The exhaust of a clinic steam autoclave leaves the cabinet through a 1 mm sheet wall, and the customer screws a hose with a G1/2 union onto this connection with a spanner. Inside, an 8 mm steel tube with a 1 mm wall arrives square to the sheet and ends 6 mm short of its inner face; the sheet has a round 22 mm hole on the same line. Steam and condensate pass at up to 134 °C, tightening the hose must not twist the thin tube or turn the connection in the sheet, and 1,500 are needed a year.

Turned from 304 bar, since nearly every surface is round and hot condensate runs through it. A 28 mm head lies against the sheet's inner face and overlaps the 22 mm hole by 3 mm all round. A G1/2 locknut and a 3 mm washer clamp it from outside, so the hose's own thread does both jobs.

An 18 mm relief in front of the head lies under sheet and washer, which lets the nut pull up tight.

Behind the head a 12 mm stub runs 14 mm back to take the tube in an 8.1 mm bore. Its wall is about 2 mm, closer to the tube's 1 mm than the head is, so the weld heats both more evenly.

Six flats, 19 mm across, are milled between 20 and 30 mm from the sheet's inner face. A spanner there takes the hose's torque instead of the tube. They are wider than the thread's 18.6 mm root, so some thread is left all round to guide the locknut over them. Another 25 mm remains for the union.

The part in FreeCAD (millimetres):

```python
"""Exhaust nipple."""

import math

import FreeCAD as App
import Part
from FreeCAD import Vector

G12 = (20.955, 1.814, 19)
VENT_D = 8
NIPPLE_IN = 18
NIPPLE_OUT = 55


def turned(points):
    profile = [Vector(x, 0, z) for x, z in points]
    face = Part.Face(Part.makePolygon(profile + profile[:1]))
    return face.revolve(Vector(0, 0, 0), Vector(0, 0, 1), 360)


NIPPLE = [(6, -NIPPLE_IN), (6, -4), (14, -4), (14, 0), (9, 0), (9, 3), (G12[0] / 2, 4.5), (G12[0] / 2, NIPPLE_OUT - 1.5), (9, NIPPLE_OUT)]
NIPPLE_BORE, NIPPLE_MOUTH, NIPPLE_SEAT, NIPPLE_FLATS, FLATS_LOW, FLATS_H = VENT_D + 0.1, 12, 20, 19, 20, 10

nipple = turned([*NIPPLE, (NIPPLE_MOUTH / 2, NIPPLE_OUT), (NIPPLE_MOUTH / 2, NIPPLE_SEAT), (NIPPLE_BORE / 2, NIPPLE_SEAT), (NIPPLE_BORE / 2, -NIPPLE_IN)])

# a spanner holds it here
corner_r = NIPPLE_FLATS / 2 / math.cos(math.radians(30))
corners = [
    Vector(corner_r * math.cos(math.radians(60 * i)), corner_r * math.sin(math.radians(60 * i)), FLATS_LOW)
    for i in range(6)
]
hexagon = Part.Face(Part.makePolygon(corners + corners[:1])).extrude(Vector(0, 0, FLATS_H))
flats = Part.makeCylinder(G12[0], FLATS_H, Vector(0, 0, FLATS_LOW)).cut(hexagon)

result = nipple.cut(flats).removeSplitter()
Part.show(result)
```
